A one-man motion simulator stands on a square base, and at each corner a removable arm carries a levelling foot further out. Measured outward from the inner of two M12 bolts, the second bolt is at 80 mm and the foot's axis at 550 mm. Each bolt runs in a sleeve of 21.8 mm diameter and 50 mm length, clamped between two level plates 50 mm apart. The foot's threaded block is 60 mm wide, 40 mm high and begins at 520 mm. The base frame's corner stands 43 mm inward of the inner bolt. In the worst case the foot pushes up with 3.5 kN. The hall is dry, and 16 arms are needed a year.

The arm is a cantilever, so its worst section is at the outer bolt: 3.5 kN × 0.47 m = 1,645 N m. I take box section, 60 wide and 40 high to match the foot's block, with 4 mm walls. The sleeve holes take 22 mm out of the top and bottom walls there. What remains, with the tube's rounded corners, has a section modulus of about 5,500 mm³, which gives 300 MPa. That is too much for S235, so the tube is S355.

It is sawn 550 mm long. The inner end lies 30 mm behind the first bolt and so clears the frame's corner by 13 mm; the outer end butts against the foot's block for welding. Two 22 mm holes go right through, 80 mm apart, and leave the sleeves 0.2 mm of play before they are welded in. At 40 mm high the tube sits 5 mm clear of both plates, so the sleeves alone take the clamping. The cut edges are broken by 0.3 mm, as hands carry this piece.

CAD program (CadQuery, mm):

```python
"""Outrigger. The origin is the tube's middle, x points outward and z up; the brief's datum, the inner bolt, is at x = -245.

EAR_BOLTS, FOOT_REACH and ARM_FROM are measured from the centre of the base.
"""

import cadquery as cq

EDGE_BREAK = 0.3  # panels, plates and tubes too large to tumble have their cut edges chamfered on both sides, before welding and coating
EAR_BOLTS = (1005, 1085)
FOOT_REACH = 1555
ARM_W, ARM_H, ARM_WALL, ARM_FROM = 60, 40, 4, 975
BLOCK_L = 60
ARM_L = FOOT_REACH - BLOCK_L / 2 - ARM_FROM
SLEEVE_HOLE = 22


def box_tube(length, width, height, wall):
    """Hollow section along x about the origin."""
    outer = cq.Workplane("XY").box(length, width, height).edges("|X").fillet(wall + 2)
    inner = cq.Workplane("XY").box(length, width - 2 * wall, height - 2 * wall).edges("|X").fillet(2)
    return outer.cut(inner)


SLEEVE_SPOTS = [(r - ARM_FROM - ARM_L / 2, 0) for r in EAR_BOLTS]


def make_outrigger():
    return (
        box_tube(ARM_L, ARM_W, ARM_H, ARM_WALL)
        .faces("<X or >X")
        .edges()
        .chamfer(EDGE_BREAK)
        .faces(">Z")
        .workplane(origin=(0, 0, 0))
        .pushPoints(SLEEVE_SPOTS)
        .hole(SLEEVE_HOLE)
    )


result = make_outrigger()
```
